The front caster of a cleaning robot swivels on an upright stem.

Requirements, with heights from the ceiling of the caster's wheel slot:
- The plastic caster has a bore of 4.16 mm from 0.6 to 5.15 mm, with a counterbore 7.4 mm wide below it. The stem must stay fixed in it.
- The robot's plastic boss has a bore of 4.2 mm from 5.2 to 15 mm, in which the stem turns freely and without end.
- The wheel turns just below the slot's ceiling. Nothing may hang more than 1 mm into the slot.
- The wheel carries up to 18 N, 7 mm behind the stem's axis.
- When the robot is lifted the caster must not drop out, yet a repairer must be able to remove it from above.
- Damp floors.
- 30,000 a year.

Worst bending is 18 N × 7 mm = 126 N mm. On a 3.96 mm shank that is 32 × 126 / (π × 3.96³) = 21 MPa, so plain low-carbon steel will do, and the process can decide the rest. The stem is headed in one blow and nickel-plated against damp.

The head is 7 mm across and 1.2 mm high. Half of it sits in the counterbore, so it hangs only 0.6 mm into the wheel's slot. Above it, 4.5 mm of shank is 4.24 mm thick and presses into the caster's 4.16 mm bore. The rest is 3.96 mm and runs with 0.24 mm of play in the boss.

Just above the boss a groove, 3.2 mm in diameter and 0.65 mm wide, is rolled in for a standard E-clip. It holds the caster up and comes off with a screwdriver.

The model, in CadQuery:

```python
"""Caster stem, upright with its head down, and a groove for an E-clip DIN 6799 3.2.

Height 0 is the head's upper face, 0.6 mm above the ceiling of the wheel slot.
The three TOP heights below are from the floor; CASTER_POCKET_TOP is that ceiling.
"""

import cadquery as cq

CASTER_POCKET_TOP, CASTER_TOP, STEM_BOSS_TOP = 26, 31.2, 41
STEM_HEAD, STEM_GROOVE_D = [(0, -1.2), (3.2, -1.2), (3.5, -0.9), (3.5, 0)], 3.2
STEM_GROOVE = (STEM_BOSS_TOP - CASTER_POCKET_TOP - 0.4, STEM_BOSS_TOP - CASTER_POCKET_TOP + 0.25)
SHAFT_D = 3.96


def turned(points):
    """A profile of radii and heights, revolved about z."""
    return cq.Workplane("XZ").polyline(points).close().revolve(360, (0, 0, 0), (0, 1, 0))


def stem_shank():
    r, seat, tip = SHAFT_D / 2, CASTER_TOP - CASTER_POCKET_TOP - 0.7, STEM_GROOVE[1] + 1.6
    return [(r + 0.14, 0), (r + 0.14, seat), (r, seat + 0.3), (r, tip - 0.3), (r - 0.3, tip), (0, tip)]


def make_ring(bore, outside, length):
    return cq.Workplane("XY").circle(outside / 2).circle(bore / 2).extrude(length)


ring = make_ring(STEM_GROOVE_D, 2 * SHAFT_D, STEM_GROOVE[1] - STEM_GROOVE[0])
stem = turned(STEM_HEAD + stem_shank()).cut(ring.translate((0, 0, STEM_GROOVE[0])))

result = stem
```
